- Job: joins the two side plates of a sprung wheel arm at their free end, and takes the spring that presses the wheel down.
- Side plates: 34 mm apart and 10 mm thick, each with two M5 x 20 screws, 24 mm apart on a level line.
- The arm pivots 175 mm away, at the block's mid-height, and swings 5.1 degrees each way.
- Spring: 22 mm outside, 18.8 mm inside, standing on top with 15 to 45 N.
- A fixed vertical post, 8 mm in diameter, runs through spring and block.
- Rubber stops on the post end the travel: 16 mm in diameter from above, inside the spring, and 18 mm from below. The upper one is 34 mm long, with a 9 mm bore. The upper one can press with 155 N.
- Dust and mop water; 300 needed a year.

The post stands still while the block swings round it, and that sets the bore. At 5.1 degrees the block moves 175 x (1 - cos 5.1°) = 0.7 mm towards the pivot, and its tilt takes another 0.5 mm at the lower edge. An 11 mm bore round the 8 mm post gives 1.5 mm a side, so it doesn't rub before the stops are met. It still leaves a ring for both rubber stops to land on.

The upper stop gives under load, though, and lets the arm swing on. At 6.2 degrees, with that stop squeezed by 3 mm, the bore meets the post; 155 N on the stop's 137 mm² squeeze 34 mm of common rubber (60 Shore A) by about 7 mm. So the upper stop's designer is asked for a rigid sleeve 28 mm long with 6 mm of rubber bonded under it: 34 mm in all, 16 mm outside and with a 9 mm bore, as before. That gives by about 1.5 mm, which lets the arm reach 5.6 degrees. The bore's upper edge, 4 mm above mid-height, then moves 0.8 + 0.4 = 1.2 mm of its 1.5 mm and stays clear. The 11 mm bore is drawn for that stop, and doesn't suit one that is all rubber.

Flat aluminium bar, 35 x 12 mm, needs only sawing and facing to 34 mm, the distance between the plates. The ends are tapped M5, 12 mm deep, since the screws reach in 10 mm. On top a 23 mm seat, 2 mm deep, keeps the 22 mm spring centred. The threads lie 5 mm clear of the bore. The loads are small; the block is sized by its screws and its seat.

The part in CadQuery (millimetres):

```python
"""Spring block."""

import cadquery as cq

CHEEK_GAP = 34
BLOCK_THREAD = 12
SPRING_BLOCK = (35, CHEEK_GAP, 12)
SPRING_BOLTS = 24
SPRING_SEAT = (23, 2)
SPRING_BORE = 11  # clears the 8 mm post as long as the upper stop holds the arm to 5.6 degrees


block = (
    cq.Workplane("XY")
    .box(*SPRING_BLOCK)
    .faces(">Z")
    .workplane(origin=(0, 0, 0))
    .cboreHole(SPRING_BORE, SPRING_SEAT[0], SPRING_SEAT[1])
)
for side in ("<Y", ">Y"):
    block = (
        block.faces(side)
        .workplane(origin=(0, 0, 0))
        .rarray(SPRING_BOLTS, 1, 2, 1)
        .hole(5, BLOCK_THREAD)
    )

result = block
```
